- Job: one of four uprights that carry the equipment shelf of a floor-scrubbing robot above its chassis.
- Below: a 4 mm steel chassis plate. Above: a 4 mm steel shelf, whose underside is 235 mm over the chassis's top.
- Both plates have a 6.6 mm hole on the upright's axis, for an M6 × 16 button-head screw.
- Load on each: 200 N along its axis, either way, and 50 N sideways at the shelf when someone pulls the robot by its handle.
- The plates keep both ends square.
- Indoors, damp air, occasional splashes.
- 600 a year.

The length is fixed at 235 mm, and both ends must be flat and square, since they hold the shelf upright. Bright free-cutting bar needs only facing and tapping, so there is no weld to distort it.

With both ends held square, the side load bends the post by 50 N × 235 / 2 = 5.9 N·m. A 16 mm bar has a section modulus of 402 mm³, so the stress is 15 MPa. The diameter is chosen for its broad end face: the screw must clamp with at least 5.9 N·m / 7.5 mm + 200 N = 990 N to stop the post tipping, which is little for an M6.

Each end has an M6 thread 15 mm deep. The screw passes 4 mm of plate and enters by 12 mm, so it never bottoms. The outer edges have 0.5 mm chamfers. Zinc plating suits the damp air.

CAD program (CadQuery, mm):

```python
"""Post."""

import cadquery as cq

CHASSIS_Z = 91
CHASSIS_T = 4
CHASSIS_TOP = CHASSIS_Z + CHASSIS_T
SHELF_Z = 330
POST_D = 16
POST_TAP = 15

d = POST_D
length = SHELF_Z - CHASSIS_TOP

bar = cq.Workplane("XY").circle(d / 2).extrude(length).edges("%CIRCLE").chamfer(0.5)
bar = bar.cut(cq.Workplane("XY").circle(6 / 2).extrude(POST_TAP))
bar = bar.cut(
    cq.Workplane("XY").workplane(offset=length - POST_TAP).circle(6 / 2).extrude(POST_TAP)
)

result = bar
```
